Needed: 200,000 a year, two per phone stand. Each lines one jaw of a spring clamp and grips the phone's edge.

Datum: the jaw's inner face at the middle of its oval window; x away from the phone, z toward the user, y along the jaw.
- The jaw has a recess with its floor at x = 0.6. Its half width is 15.0 mm at z = −4.4, 14.2 at 1.9, 9.6 at 6.8, and it closes at 8.8.
- The window is 14.2 × 7.0 mm up to x = 1.9. There it steps out to 15.8 × 8.6 mm. It must stay open, with its edge lined.
- The phone's back is at z = −3.8, and it is up to 10 mm thick. Its edge meets the pad at x = −0.8.
- The jaw presses with 6 to 10.5 N. Two pads hold 2.6 N by friction.
- The phone must not creep out forward, nor the pad peel off when phones are pulled out.

Holding 1.3 N with a press of 6 N takes a friction coefficient of 0.22. Soft TPU of 60 Shore A should give more and spares the phone's finish.

The pad is 1.4 mm thick, of which 0.6 mm lies in the recess, so the recess's edge takes the sideways pull. A lip 0.5 mm high crests at z = 7.1, just in front of the thickest phone's face at 6.2, and keeps it from creeping out.

For the window I add a tube-like liner with an open middle of 12.6 × 5.4 mm. It fits the throat with a slight squeeze, and a collar 1.1 mm long spreads behind the step at x = 1.9. That hook and glue in the recess together resist peeling. The collar is an undercut on the liner's outside, held in the mould half that forms the pad's back. The core for the open middle must stand on the other half, so that it draws out first as the mould opens. The soft collar can then fold inward by 0.7 mm a side and strip out, so no slide is needed.

CAD program (CadQuery, mm):

```python
"""Jaw pad. Lies in the blade's recess and lines its window; the lip keeps the phone from slipping out."""

import cadquery as cq

CLAMP_H = 31
CLAMP_Z = 9.2
LID_T = 1.8
SLIDE_FRONT = CLAMP_Z - 0.2
JAW_PAD_T = 1.4
BLADE_ROWS = [(SLIDE_FRONT, 16, 5), (14, 15.8, 4.8), (17.7, 15.2, 4.3), (20.7, 13.5, 3.6), (23, 10.6, 2.7), (24.6, 7, 1.7), (25.3, 3.6, 0.9)]
WINDOW_Z = 15.5
WINDOW_H = 15.8
WINDOW_W = 8.6
LINER_T = 0.8
LEDGE_X, LINER_BARB, LINER_COLLAR, LINER_SQUEEZE = 1.9, 0.8, 1.1, 0.05  # the liner's collar hooks behind a square ledge in the window
PAD_INSET, PAD_SUNK, PAD_LIP_Z, PAD_LIP_H = 1.1, 0.6, 22.6, 0.5  # the pad's recess and its lip


def window(inset, x):
    return cq.Workplane("YZ", origin=(x, 0, 0)).slot2D(WINDOW_H - 2 * inset, WINDOW_W - 2 * inset)


def pad_outline(inset):
    """The blade's outline drawn in by inset, on the floor of the pad's recess."""
    heel = CLAMP_Z + LID_T + 0.1 - WINDOW_Z
    edge = [(h - inset, z - WINDOW_Z - inset * k / (len(BLADE_ROWS) - 1)) for k, (z, h, _) in enumerate(BLADE_ROWS)][1:]
    edge = [(edge[0][0] + 0.2, heel)] + edge
    return (
        cq.Workplane("YZ", origin=(PAD_SUNK, 0, 0))
        .spline(edge + [(-h, z) for h, z in edge[::-1]])
        .close()
    )


face, lip, mouth = PAD_SUNK - JAW_PAD_T, PAD_LIP_Z - WINDOW_Z, LEDGE_X + LINER_COLLAR
section = [(PAD_SUNK, -CLAMP_H), (PAD_SUNK, lip + 3), (face + PAD_LIP_H, lip + 3), (face - PAD_LIP_H, lip), (face, lip - 3), (face, -CLAMP_H)]
collar = cq.Solid.makeLoft(
    [window(inset, x).val() for inset, x in ((0.05, LEDGE_X), (0.05, mouth - 0.6), (LINER_BARB, mouth))],
    True,
)

result = (
    cq.Workplane("XZ")
    .polyline(section)
    .close()
    .extrude(CLAMP_H, both=True)
    .intersect(pad_outline(PAD_INSET).extrude(-2 * JAW_PAD_T))
    .union(window(LINER_BARB - LINER_SQUEEZE, PAD_SUNK).extrude(LEDGE_X - PAD_SUNK))
    .union(cq.Workplane(obj=collar))
    .cut(window(LINER_BARB + LINER_T, mouth).extrude(-2 * mouth))
)
```
